Each of a robot arm's two closed links has a toothed belt, tensioned by an idler on its back. The same stud should carry the idler in both links: two per robot, 800 a year.

- The link's floor has a way 10.1 mm wide, 16 long and 1 deep, running across the link. A 3.4 mm slot in it admits an M3 x 8 clamp screw from below.
- An M3 set screw in the link's side, 3 mm above the floor, pushes the stud along the way. The stud must not rotate.
- Idlers have a 5 mm bore, a fixed hub of 7.4 mm diameter and a wheel that turns close round it.
- Hub length and belt height above the floor: 11 and 14.5 mm in one link, 8 and 13 mm in the other.
- The belt pushes sideways with up to 150 N.

Both idlers turn out to start at the same level: 14.5 - 5.5 and 13 - 4 are each 9 mm above the floor. One stud with its seat 10 mm above its own foot, which sits 1 mm down in the way, therefore serves both links.

The foot is 12 mm round, with two flats 10 mm apart that slide in the way and stop it turning. The set screw bears on the round side between them. A collar 7 mm across and 1 mm high carries the hub alone, so the wheel runs clear.

The pin is 8 mm long, the length of the shorter hub, and 5.01 mm thick for a light press. With 150 N acting 5.5 mm up, it bends at 825 N mm / 12.3 mm³ = 67 MPa, well within stainless 303. An M3 thread 7.5 mm deep takes the clamp screw. Turned from bar; flats and thread are cut on the mill.

The part in FreeCAD (millimetres):

```python
"""Idler stud."""

import FreeCAD as App
import Part
from FreeCAD import Vector

IDLER_STUD_H = 10
IDLER_FLATS = 10
IDLER_FLAT_H = 4
IDLER_FOOT_D = 12
IDLER_COLLAR_D = 7
IDLER_PIN_L = 8
IDLER_BORE = 5
IDLER_PRESS = 0.01
UP = Vector(0, 0, 1)

CENTRE = Vector(0, 0, 0)


def flat(r, angle, z, height):
    """A milled flat, r from the axis."""
    box = Part.makeBox(5, 30, height, Vector(r, -15, z - height / 2))
    return box.rotated(CENTRE, UP, angle)


pin, seat, top = IDLER_BORE + IDLER_PRESS, IDLER_STUD_H, IDLER_STUD_H + IDLER_PIN_L

foot = Part.makeCylinder(IDLER_FOOT_D / 2, seat - 1)
collar = Part.makeCylinder(IDLER_COLLAR_D / 2, 1, Vector(0, 0, seat - 1))
shank = Part.makeCylinder(pin / 2, IDLER_PIN_L - 0.5, Vector(0, 0, seat))
tip = Part.makeCone(pin / 2, (IDLER_BORE - 0.6) / 2, 0.5, Vector(0, 0, top - 0.5))
stud = foot.multiFuse([collar, shank, tip]).removeSplitter()

stud = stud.cut(Part.makeCylinder(3 / 2, 7.5, CENTRE, UP))
for angle in (90, 270):
    stud = stud.cut(flat(IDLER_FLATS / 2, angle, IDLER_FLAT_H / 2, IDLER_FLAT_H))

result = stud
Part.show(result)
```
